Behind the main carriage of a robot track runs a third pair of guide blocks, which carries the far end of a control cabinet. Design what sits on them. The datum is midway between the blocks, on their top faces.

- Blocks: centres at x ±175, each with four M10 threads, 72 x 52 apart.
- Carriage: its square edge is at y -540, its top at z 25. The cabinet's floor lies on both.
- Cabinet screws, M8: (±90, 50) and (±152, -435).
- Strikers: on an end face at y 100, x ±165, each with two M8 screws 40 apart at z 12.5. Buffers push on the strikers at z 30 with about 20 kN in all, and the cabinet mustn't feel it.
- Oiler: M10 x 1 at (-122, 50), open below; its hose clip takes an M6 thread underneath at (-121, -80).

Keep it light. 200 a year.

The blow has to go from the strikers into the carriage by the straightest way. So the plate has two struts, 60 mm wide and centred on the strikers at x ±165, which run forward and butt on the carriage's edge. At a cabinet thread each strut still has 52 x 25 mm of steel, and 10 kN presses it with under 8 MPa. The buffers push 17.5 mm above the strut's middle, which bends it with up to 175 N m and adds 32 MPa. That makes about 40 MPa, and S235 of this thickness yields at 225.

Everything between and beside the struts is left out, which saves about 28 kg against a full plate. What remains across the blocks is a bar 200 mm long and 450 wide.

The carriage's level sets the thickness at 25 mm. I plasma-cut it from S235, then drill, counterbore and tap it, and grind both faces, because blocks and cabinet need flat seats. The struts' ends and the strikers' face are milled square, both ends in one clamping: a plasma cut can be a millimetre out, and a strut that doesn't touch the carriage would send its share of the blow through the cabinet's screws. The M10 heads sink 13 mm deep, below the cabinet's floor. The striker threads go into the plate's end at mid-thickness.

CAD program (CadQuery, mm):

```python
"""Trailer plate. Its top is on z = 0, and y counts along the track: the brief's datum is at (0, 1440, -25)."""

import math
import cadquery as cq

EDGE_BREAK = 0.3  # on cut edges that a hand meets, where the piece is too large to tumble
DRILL_POINT = 140
PITCH = {6: 1, 8: 1.25}
CLEARANCE = {10: 11}
COUNTERBORE = {10: 18}


def grid(xs, ys):
    return [(x, y) for y in ys for x in xs]


def corners(width, height, x=0, y=0):
    return grid((x - width / 2, x + width / 2), (y - height / 2, y + height / 2))


def tapped(plane, points, size, length):
    """Tapped holes, drilled three pitches deeper than the thread."""
    drill = round(size - PITCH[size] + 0.01, 1)
    depth = length + 3 * PITCH[size]
    point = drill / 2 / math.tan(math.radians(DRILL_POINT / 2))
    tool = (
        cq.Workplane("XZ")
        .polyline([
            (0, 0),
            (size / 2, 0),
            (size / 2, -length),
            (drill / 2, -length),
            (drill / 2, -depth),
            (0, -depth - point),
        ])
        .close()
        .revolve(360, (0, 0, 0), (0, 1, 0))
        .val()
    )
    return cq.Workplane(plane).pushPoints(points).eachpoint(lambda loc: tool.moved(loc), True)


CLIP_LEG = 2
CLIP_REACH = 9
HOSE_D = 4
RAIL_X = 175
DRIVE_X = -90
PINION_PITCH_D = 2 * 32
RACK_LINE = DRIVE_X - PINION_PITCH_D / 2
BUFFER_X = 165
CARRIAGE_T = 25
CARRIAGE_W, CARRIAGE_Y, TRAILER_Y = 450, (-260, 900), (1340, 1540)
TRAILER_BLOCKS = grid((-RAIL_X, RAIL_X), [1440])
BLOCK_POINTS = [p for x, y in TRAILER_BLOCKS for p in corners(72, 52, x, y)]
CABINET_FLOOR_T = 6.35
OILER_AT = (RACK_LINE, TRAILER_Y[1] - 50)
OIL_CLIP = (DRIVE_X - 20 - HOSE_D / 2 - CLIP_REACH, TRAILER_Y[0] + 20, -CARRIAGE_T)
TRAILER_BOLTS = grid((-90, 90), [1490]) + grid((-152, 152), [1005])
STRIKER_BOLTS = [(x + u, 0) for x in (-BUFFER_X, BUFFER_X) for u in (-20, 20)]
STRUT_W = 60  # two struts of the trailer butt on the carriage, and pass the buffers' blow by the cabinet
TRAILER_TOOLING = grid((-BUFFER_X, BUFFER_X), (940, 1300)) + grid((-45, 45), [1510])

(start, end), inner, outer = TRAILER_Y, BUFFER_X - STRUT_W / 2, BUFFER_X + STRUT_W / 2
side = [
    (inner, start),
    (inner, CARRIAGE_Y[1]),
    (outer, CARRIAGE_Y[1]),
    (outer, start),
    (CARRIAGE_W / 2, start),
    (CARRIAGE_W / 2, end),
]

# outline
plate = (
    cq.Workplane("XY")
    .polyline(side + [(-x, y) for x, y in side[::-1]])
    .close()
    .extrude(-CARRIAGE_T)
)
plate = (
    plate.edges("|Z")
    .filter(lambda e: abs(e.Center().x) < inner + 1 and e.Center().y > start - 1)
    .fillet(20)
)
plate = (
    plate.edges("|Z")
    .filter(lambda e: abs(e.Center().x) > outer - 1 and e.Center().y > start - 1)
    .fillet(12)
)
plate = plate.faces("|Z").edges().chamfer(EDGE_BREAK)

# tooling holes, the oiler's port, and the counterbored holes of the rail blocks
plate = (
    plate.pushPoints(TRAILER_TOOLING)
    .hole(6.6)
    .pushPoints([OILER_AT])
    .hole(10)
    .pushPoints(BLOCK_POINTS)
    .cboreHole(CLEARANCE[10], COUNTERBORE[10], CARRIAGE_T - 12)
)
plate = (
    plate.faces(">Z")
    .edges("%CIRCLE")
    .filter(lambda e: abs(e.radius() - COUNTERBORE[10] / 2) < 0.01)
    .chamfer(EDGE_BREAK)
)

# tapped holes: in the top, under the oil clip, and in the far end for the strikers
top = cq.Plane((0, 0, 0), (1, 0, 0), (0, 0, 1))
underside = cq.Plane(OIL_CLIP, (1, 0, 0), (0, 0, -1))
far_end = cq.Plane((0, end, -CARRIAGE_T / 2), (-1, 0, 0), (0, 1, 0))
plate = (
    plate.cut(tapped(top, TRAILER_BOLTS, 8, 20 - CABINET_FLOOR_T + 2 * PITCH[8]))
    .cut(tapped(underside, [(0, 0)], 6, 12 - CLIP_LEG + 2 * PITCH[6]))
    .cut(tapped(far_end, STRIKER_BOLTS, 8, 20 - 4.5 + 2 * PITCH[8]))
)

result = plate
```
